- Holds the upright 16 mm tube from which two spray nozzles hang under a drone's arm.
- Datum: the rotor's axis, at the level underside of two tube clamps; x along the arm.
- Clamps: 18 mm long and 24 mm wide, centred at x = ±24. Each has two M3 threads, 7.5 mm deep, at x = ±29 and y = ±7.
- Each clamp is split along y = 0. Its two halves draw together by a fraction of a millimetre when it is tightened on the arm.
- The nozzle tube's top end stands 5 mm below the datum, on the axis. A 4.5 mm hole crosses the tube along y, 14 mm below that end.
- Load: tube, nozzles and hoses, under 0.4 kg, at 2 g; constant vibration. The tube must neither rattle, turn nor drop.
- It has to come off for repair. Spray chemicals.
- 1,200 a year.

The weight is only about 8 N at 2 g; vibration is the real load. A plain bore would let the tube rattle, so this one pinches it.

A block 24 mm square and 25 mm tall has a 16.15 mm bore. A 2 mm slit, 24 mm deep, splits it into two jaws. One M4 screw, 14 mm below the tube's top, draws them shut. It passes through the tube as well, so the tube can't turn or fall even if the grip slackens, as long as the screw stays in. Vibration can shake out this screw and the plate's four M3 screws, so all five must go in with medium-strength threadlocker, which still lets them be undone for repair.

Above the block a 66 × 24 × 5 mm plate spans both clamps and closes the bore, which gives the tube its stop. Its four M3 holes are slots with 1 mm of travel toward the middle. Round holes would bind when the clamps' halves draw together.

It is milled from 6061-T6 in two set-ups, with 4 mm outside corners. The slit is cut last, while the block is otherwise finished and still stiff. Black anodising protects it.

The model, in CadQuery:

```python
"""Hanger socket. z = 0 is the arm's centre line, 36 mm above the brief's datum; z points up."""

import cadquery as cq

HANGER_TOP = -41
STEM_D = 16
STEM_PLAY = 0.15
SOCKET_W, SOCKET_PLATE, SOCKET_LOW, SOCKET_SCREW_Z = 24, (66, 24), -66, -55
SOCKET_R = 4
SOCKET_SLIT = (2, 24)  # width and depth; the stem's screw draws the two jaws shut on the stem
SOCKET_SLOT = 1  # the plate's screws stand on both jaws of a motor clamp, and move inward as it is pinched
CLAMP_X = 24
CLAMP_LOW = -36
CLAMP_SOCKET = (5, 7)
LEAD_IN = 0.5
CLEAR = {3: 3.4, 4: 4.5, 5: 5.5, 6: 6.6}
STANDING = (True, True, False)


def slab(size, r, z=0):
    """A block with round upright edges, standing on z."""
    return cq.Workplane("XY", origin=(0, 0, z)).box(*size, centered=STANDING).edges("|Z").fillet(r)


def socket_slots():
    x, y = CLAMP_X + CLAMP_SOCKET[0], CLAMP_SOCKET[1] - SOCKET_SLOT / 2
    return (
        cq.Workplane("XY", origin=(0, 0, HANGER_TOP))
        .rarray(2 * x, 2 * y, 2, 2)
        .slot2D(SOCKET_SLOT + CLEAR[3], CLEAR[3], 90)
        .extrude(CLAMP_LOW - HANGER_TOP)
    )


def hanger_socket_holes():
    wall = (SOCKET_W - STEM_D) / 2 + 0.5
    clearance = cq.Workplane("XZ", origin=(0, SOCKET_W / 2, SOCKET_SCREW_Z)).circle(CLEAR[4] / 2).extrude(wall)
    tapped = cq.Workplane("XZ", origin=(0, -SOCKET_W / 2, SOCKET_SCREW_Z)).circle(4 / 2).extrude(-wall)
    return clearance, tapped


def make_hanger_socket():
    part = (
        slab((*SOCKET_PLATE, CLAMP_LOW - HANGER_TOP), SOCKET_R, HANGER_TOP)
        .union(slab((SOCKET_W, SOCKET_W, HANGER_TOP - SOCKET_LOW), SOCKET_R, SOCKET_LOW))
        .faces("<Z")
        .workplane(origin=(0, 0, SOCKET_LOW))
        .hole(STEM_D + STEM_PLAY, HANGER_TOP - SOCKET_LOW)
        .faces("<Z")
        .edges(cq.selectors.RadiusNthSelector(-1))
        .chamfer(LEAD_IN)
    )
    slit = cq.Workplane("XY", origin=(0, 0, SOCKET_LOW)).box(SOCKET_W, *SOCKET_SLIT, centered=STANDING)
    part = part.cut(slit).cut(socket_slots())
    for hole in hanger_socket_holes():
        part = part.cut(hole)
    return part


result = make_hanger_socket()
```
